To keep a picking tool level, a thin rod runs beside the forearm from the elbow to the wrist. A lever on each joint's pin connects it; both must match. That makes ten levers a year.

Datum: the pin's axis and the top of the spacer on which the lever rests.
- Pin: 17 mm, ends 11 above the datum. A 5 mm cross hole, 5 above it and square to the lever, takes a roll pin 28 long.
- Rod end: held by an M6 bolt, 120 from the pin. The rod's centre line is 24.5 below the datum.
- Rod force: up to 160 N either way; torque on the pin 15.5 N m.
- The lever must not slip on its pin, or the tool points wrong.
- Outdoors, among twigs. Every gram here hangs on the arm.

Both levers need the same 120 mm between centres, since any difference tilts the tool as the arm unfolds. I mill them from 10 mm 6061 and bore both holes in one setting.

The outline is a band round two circles, 30 wide at the pin and 18 at the rod, with smooth sides that shed twigs. At 10 thick the cross hole lies at mid-height, and 30 of width covers the 28 mm roll pin. The torque puts 0.9 kN on each side of that pin (15.5 N m over 17 mm), which is little for a 5 mm pin.

The rod pulls 29.5 below the lever's middle, and at 160 N it stands 36 degrees off square to the lever. The 129 N across the lever twist it with 3.8 N m, about 9 MPa of shear where it is 18 wide. The 94 N along it bend it flatwise with 2.8 N m, about 15 MPa across the rod's hole. The rod's hole is 6.6 for the M6 bolt.

CAD program (build123d, mm):

```python
"""Level lever."""

from math import acos, atan2, cos, hypot, pi, sin, tan
from build123d import *

BOTH = (-1, 1)
HANGING = (Align.CENTER, Align.CENTER, Align.MAX)
CLEAR = {3: 3.4, 4: 4.5, 5: 5.5, 6: 6.6, 8: 9, 10: 11, 12: 13}
LEVER = Vector(96, 72)
PIN_D = 17
CROSS_PIN = 5
LEVER_T = 10


def rounded(points, r=0):
    """A polygon whose corners have the radius r, or the radius that a point gives as its third number."""
    edges, ends = [], []
    for k, point in enumerate(points):
        here, radius = Vector(*point[:2]), point[2] if len(point) > 2 else r
        back, on = [(Vector(*points[(k + i) % len(points)][:2]) - here).normalized() for i in BOTH]
        half = acos(max(-1, back.dot(on))) / 2
        ends.append((here + back * (radius / tan(half)), here + on * (radius / tan(half))))
        if radius:
            edges.append(Edge.make_three_point_arc(ends[k][0], here + (back + on).normalized() * (radius / sin(half) - radius), ends[k][1]))
    edges += [Edge.make_line(a[1], b[0]) for a, b in zip(ends, ends[1:] + ends[:1]) if (a[1] - b[0]).length > 1e-6]
    face = Face(Wire(edges))
    return face if face.normal_at().Z > 0 else -face


def belted(circles):
    """The outline of a band round circles (x, y, radius), listed anticlockwise."""
    ways = []
    for a, b in zip(circles, circles[1:] + circles[:1]):
        ways.append(atan2(b[1] - a[1], b[0] - a[0]) - acos((a[2] - b[2]) / hypot(b[0] - a[0], b[1] - a[1])))
    rim = lambda c, angle: (c[0] + c[2] * cos(angle), c[1] + c[2] * sin(angle))
    edges = []
    for k, c in enumerate(circles):
        middle = ways[k - 1] + (ways[k] - ways[k - 1]) % (2 * pi) / 2
        edges.append(Edge.make_three_point_arc(rim(c, ways[k - 1]), rim(c, middle), rim(c, ways[k])))
        edges.append(Edge.make_line(rim(c, ways[k]), rim(circles[(k + 1) % len(circles)], ways[k])))
    return Face(Wire(edges))


def section_of(profile):
    """A turned piece's half section (radius, z), ready to revolve about z."""
    return Plane.XZ * rounded(profile)


def drill(plane, points, d, depth=None, point=False):
    """Holes into a face: through all, flat-bottomed, or ending in the drill's point."""
    with Locations(plane), Locations(*points):
        if depth is None:
            Hole(d / 2, 9000)
        elif point:
            add(Solid.revolve(section_of([(0, 0), (d / 2, 0), (d / 2, -depth), (0, -depth - 0.3 * d)]), 360, Axis.Z), mode=Mode.SUBTRACT)
        else:
            Cylinder(d / 2, depth, align=HANGING, mode=Mode.SUBTRACT)


def pierce(points, d):
    """Round holes in a sketch."""
    with Locations(*points):
        Circle(d / 2, mode=Mode.SUBTRACT)


with BuildPart() as part:
    with BuildSketch():
        add(belted([(0, 0, 15), (LEVER.length, 0, 9)]))
        pierce([(0, 0)], PIN_D)
        pierce([(LEVER.length, 0)], CLEAR[6])
    extrude(amount=LEVER_T)
    drill(Plane.XZ, [(0, LEVER_T / 2)], CROSS_PIN)

result = part.part
```
